- Carries a motor rotor between two ball bearings, a sensor hub on its nose and a magnetic coupling on its tail.
- Positions from the nose:
  - Sensor hub: 5 mm bore, 0 to 6 mm; M2.5 set screw at 2 mm.
  - Bearing 696: 6 mm bore, 18 to 23 mm.
  - Rotor: 10 mm bore, 35 to 85 mm, pushed on from the front; 3 x 3 x 10 key centred at 41 mm.
  - Bearing 608: 8 mm bore, 101 to 108 mm, pushed on from the tail and held by an 8 x 0.8 circlip.
  - Coupling core: 7 mm bore, 130 to 164 mm; 2 mm cross pin at 133.5 mm.
- The set screw must stand in line with the key, since it sets the motor's timing.
- 2,600 rpm both ways, 0.6 N m running and 1.05 N m when the coupling slips. The coupling also pulls sideways.
- Runs in clean oil.
- 200 a year.

Everything on this shaft must run true, and two bearings sit directly on it. It is turned from 420 stainless, drilled and milled while soft, then hardened and ground between its own centres.

Steps give each piece its stop. The rotor goes on from the front against a 12 mm collar, whose other end stops the 608. An 8 mm neck stops the 696. The journals are 0.005 mm oversize and the rotor's seat 0.015 mm, for light and firm presses. Between seats the shaft is relieved to 5.8 and 7.8 mm, so bearings slide easily until they reach their place.

The thinnest section that carries torque is the 6.97 mm tail. At 1,050 N mm its shear stress is 16 x 1,050 / (π x 6.97³) = 16 MPa; even tripled for the pin's hole, that is little.

The keyway is 1.8 mm deep. A flat on the nose, 2 mm from the axis, faces the same way, and times the sensor hub once the set screw sits square on it. The screw can also grip the round of the nose, so rock the hub while tightening until the screw finds the flat.

The model, in build123d:

```python
"""Shaft, with its nose at z = 0. The stations (_AT) count from a point 20 mm ahead of the nose."""

from math import radians, tan
from build123d import *

CLOSE = 0.03  # off the seats of the sensor hub and the coupling core, which slide on
BEARING_PRESS = 0.005
ROTOR_PRESS = 0.015
LEAD = 0.5  # lead-in chamfer
EDGE = 0.3  # broken edge
STATOR_AT = 55
STACK_L = 50
ROTOR_BORE = 10
KEY_W = 3
KEY_L = 10
KEY_SUNK = 1.8
KEY_AT, KEY_ANGLE = STATOR_AT + 1 + KEY_L / 2, 45  # the key lies under a north pole, in line with the flat on the shaft's nose
FRONT_BEARING, FRONT_BEARING_AT = (6, 15, 5), 38  # 696
REAR_BEARING, REAR_BEARING_AT = (8, 22, 7), 121  # 608
SHAFT_CLIP_D = 7.6
SHAFT_CLIP_T = 0.8
CLIP_PLAY = 0.1
SENSOR_T = 2
SENSOR_AT = 24
SENSOR_HUB_BORE = 5
SENSOR_BOSS_L = 4
SENSOR_FLAT_R = 2
SENSOR_HUB_AT = SENSOR_AT - SENSOR_BOSS_L
MAGNET_AT = 159
MAGNET_L = 25
CORE_AT = 150
CORE_BORE = 7
CORE_HUB_L = 7
CORE_L = MAGNET_AT + MAGNET_L - CORE_AT
PIN_D = 2
PIN_AT = CORE_AT + CORE_HUB_L / 2
SHAFT_NECK_D, SHAFT_COLLAR_D, SHAFT_RELIEF, CENTRE_DEEP = 8, 12, 0.2, 2.2
SHAFT_AT = SENSOR_HUB_AT
SHAFT_L = CORE_AT + CORE_L - SHAFT_AT


def radial(radius, angle, z):
    """A place beside the axis whose own z points outward."""
    return Rot(0, 0, angle) * Pos(radius, 0, z) * Rot(0, 90, 0)


def half_section(*corners):
    """The sketch of a turned piece. A corner is (diameter, z), with "c" and a chamfer or "r" and a radius if it has one."""
    with BuildSketch(Plane.XZ) as section:
        with BuildLine():
            Polyline(*[(d / 2, z) for d, z, *_ in corners], close=True)
        make_face()
        for d, z, *corner in corners:
            if corner:
                vertex = section.vertices().sort_by_distance((d / 2, z, 0))[0]
                if corner[0] == "c":
                    chamfer(vertex, corner[1])
                else:
                    fillet(vertex, corner[1])
    return section.sketch


def ring_section(bore, outside, length, start=0):
    return half_section((bore, start), (outside, start), (outside, start + length), (bore, start + length))


def shaft_steps():
    """Diameter and end of each step from the nose, and whether it is ground."""
    front, rear = FRONT_BEARING_AT + FRONT_BEARING[2], REAR_BEARING_AT + REAR_BEARING[2]
    steps = [(SENSOR_HUB_BORE - CLOSE, SENSOR_AT + SENSOR_T, True),
             (FRONT_BEARING[0] - SHAFT_RELIEF, FRONT_BEARING_AT - 1, False),
             (FRONT_BEARING[0] + BEARING_PRESS, front, True),
             (SHAFT_NECK_D, STATOR_AT - 1, False),
             (ROTOR_BORE + ROTOR_PRESS, STATOR_AT + STACK_L, True),
             (SHAFT_COLLAR_D, REAR_BEARING_AT, False),
             (REAR_BEARING[0] + BEARING_PRESS, rear + 3, True),
             (REAR_BEARING[0] - SHAFT_RELIEF, CORE_AT, False),
             (CORE_BORE - CLOSE, CORE_AT + CORE_L, True)]
    return [(d, at - SHAFT_AT, ground) for d, at, ground in steps]


steps, centre = shaft_steps(), 2 * CENTRE_DEEP * tan(radians(30))
corners = [(0, CENTRE_DEEP), (centre, 0), (steps[0][0], 0, "c", EDGE)]
for (d, z, _), (next_d, _, _) in zip(steps, steps[1:]):
    ramp = LEAD if abs(next_d - d) < LEAD else 0  # from a relief up to its seat
    lead = ("c", EDGE) if abs(next_d - d) > 1.5 else ()
    corners += [(d, z - ramp), (next_d, z, *lead)] if next_d > d else [(d, z, *lead), (next_d, z + ramp)]
with BuildPart() as shaft:
    revolve(half_section(*corners, (steps[-1][0], SHAFT_L, "c", EDGE), (centre, SHAFT_L), (0, SHAFT_L - CENTRE_DEEP)), Axis.Z)
    revolve(ring_section(SHAFT_CLIP_D, SHAFT_COLLAR_D, SHAFT_CLIP_T + CLIP_PLAY, REAR_BEARING_AT + REAR_BEARING[2] - SHAFT_AT), Axis.Z, mode=Mode.SUBTRACT)
    with Locations(radial(0, 90, PIN_AT - SHAFT_AT)):
        Hole(PIN_D / 2)
    with BuildSketch(radial(ROTOR_BORE / 2 - KEY_SUNK, KEY_ANGLE, KEY_AT - SHAFT_AT)):
        SlotOverall(KEY_L, KEY_W)
    extrude(amount=KEY_W, mode=Mode.SUBTRACT)
    with PolarLocations(SENSOR_FLAT_R, 1, KEY_ANGLE):  # flat for the sensor hub's set screw
        Box(SENSOR_HUB_BORE, SENSOR_HUB_BORE, SENSOR_BOSS_L, align=(Align.MIN, Align.CENTER, Align.MIN), mode=Mode.SUBTRACT)

result = shaft.part
```
